- Drives the hollow input sleeve of a robot's base reducer from a motor standing beside it.
- Datum: the sleeve's flange face; heights upward.
- Sleeve: 83.98 mm pilot above a 120 mm flange, with six M6 threads on a 104 mm circle.
- Pinion: module 2, 26 teeth, 20°, centre 122 mm away, teeth from −1 to 17 mm.
- Room: a 200 mm bore, with a ceiling at 20 mm.
- Peak torque 78 N m, both ways; up to 1,010 rpm in grease.
- Yearly need: 400.

The centre distance fixes the teeth: 2 × 122 / 2 − 26 = 96. The outside diameter is 196 mm, which leaves 2 mm to the chamber.

Peak tooth force is 78 / 0.096 = 813 N. The teeth are 16 mm wide and stay inside the pinion's width by 1 mm at either end. They reverse constantly, so the wheel is hobbed from 16MnCr5 and case-hardened.

The web is only 9 mm thick. M6 heads sink into the recess and end at 15 mm, below the rim and clear of the ceiling. The bore is ground to 84 mm after hardening, for 0.02 mm of clearance on the pilot. Six 6.6 mm holes take the screws, whose friction carries the torque.

CAD program (CadQuery, mm):

```python
"""J1 wheel."""

import math
import cadquery as cq


def polar(r, angle):
    return r * math.cos(math.radians(angle)), r * math.sin(math.radians(angle))


CLEAR = {3: 3.4, 4: 4.5, 5: 5.5, 6: 6.6, 8: 9, 10: 11, 12: 13.5, 16: 18}  # ISO 273, medium

J1_MODULE = 2
J1_WHEEL_TEETH = 96
BACKLASH = 0.06  # of the module, off each tooth


def half_tooth(module, teeth, r, backlash=BACKLASH):
    """Half the angle, in degrees, that a 20 degree involute tooth fills at that radius."""
    pitch, involute = module * teeth / 2, lambda a: math.tan(a) - a
    base = pitch * math.cos(math.radians(20))
    return math.degrees((math.pi / 2 - backlash) * module / (2 * pitch) + involute(math.radians(20)) - involute(math.acos(min(base / r, 1))))


def toothed(module, teeth, height):
    """The prism of a spur gear, with a tooth on +x."""
    root, tip = module * (teeth / 2 - 1.25), module * (teeth / 2 + 1)
    flank = [(r, half_tooth(module, teeth, r)) for r in (root, (root + tip) / 2, tip)]
    profile = cq.Workplane("XY")
    for k in range(teeth):
        middle = k * 360 / teeth
        rising = [polar(r, middle - a) for r, a in flank]
        falling = [polar(r, middle + a) for r, a in reversed(flank)]
        profile = profile.lineTo(*rising[0]) if k else profile.moveTo(*rising[0])
        profile = (
            profile.threePointArc(rising[1], rising[2])
            .threePointArc(polar(tip, middle), falling[0])
            .threePointArc(falling[1], falling[2])
        )
    return profile.close().extrude(height)


J1_WHEEL_HIGH = 16
J1_WHEEL_WEB, J1_WHEEL_BORE = 9, 84
bore = J1_WHEEL_BORE / 2

# bore with chamfered rims, and the recess above the web
hollow = (
    cq.Workplane("XZ")
    .polyline([
        (0, 0),
        (bore + 0.5, 0),
        (bore, 0.5),
        (bore, J1_WHEEL_WEB - 0.5),
        (bore + 0.5, J1_WHEEL_WEB),
        (82, J1_WHEEL_WEB),
        (86, J1_WHEEL_HIGH),
        (0, J1_WHEEL_HIGH),
    ])
    .close()
    .revolve(360, (0, 0, 0), (0, 1, 0))
)

# screw holes
screw_holes = (
    cq.Workplane("XY", origin=(0, 0, -1))
    .polarArray(104 / 2, 0, 360, 6)
    .circle(CLEAR[6] / 2)
    .extrude(J1_WHEEL_WEB + 2)
)

wheel = toothed(J1_MODULE, J1_WHEEL_TEETH, J1_WHEEL_HIGH).cut(hollow).cut(screw_holes)

result = wheel
```
